When a pipe cutter is released, a spring throws its slide open, and a zinc tab on the slide would strike a steel pin. This piece takes the blow. Sizes run from the pin's axis.

- Pin: 4 mm in diameter, crosswise, driven through after the buffer is in place.
- Space: a groove 10.5 mm wide, with its roof 1.5 mm above the axis. The slide passes 3.5 mm below the axis and must not be touched.
- Tab: 9 mm wide, from the slide's top up to the level of the axis. It arrives from the front and should come to rest about 6.5 mm ahead of the axis.
- Energy: about 1.5 J each time.
- Grease, water and grit are present.
- 8,000 a year.

Stopping 1.5 J in so small a space calls for a tough elastomer, so I use polyurethane (TPU) of 55 Shore D.

The block is 9.8 mm long, 4.4 mm high and 9 mm wide, as wide as the tab. Its front face stands 6.5 mm ahead of the axis, which leaves 4.5 mm of material between tab and pin. It clears the slide by 0.4 mm and the roof by 0.2 mm.

There is only 1.3 mm of height above the axis, so the 4 mm bore breaks through the top. The gap is 3 mm wide, narrower than the pin, and the block still hangs on it.

It is injection-moulded, parted in its middle plane, with 0.8 degrees of draft to both sides and 0.4 mm corner radii. It will take a set in time. If it fails, the tab still stops on the pin.

The part in CadQuery (millimetres):

```python
"""Stop buffer."""

import cadquery as cq

GUIDE_DRAFT = 0.8
STOP_AT, STOP_PIN_D = (227, 10), 4
BUFFER_FRONT, BUFFER_L, BUFFER_W, BUFFER_BOTTOM, BUFFER_TOP, BUFFER_R = 220.5, 9.8, 9, 6.9, 11.3, 0.4

profile = cq.Sketch().rect(BUFFER_L, BUFFER_TOP - BUFFER_BOTTOM).vertices().fillet(BUFFER_R)

buffer = (
    cq.Workplane("XY")
    .center(BUFFER_FRONT + BUFFER_L / 2 - STOP_AT[0], (BUFFER_BOTTOM + BUFFER_TOP) / 2 - STOP_AT[1])
    .placeSketch(profile)
    .extrude(BUFFER_W / 2, taper=GUIDE_DRAFT)
    .mirror("XY", union=True)
    .cut(cq.Workplane("XY").circle(STOP_PIN_D / 2).extrude(BUFFER_W, both=True))
)

result = buffer
```
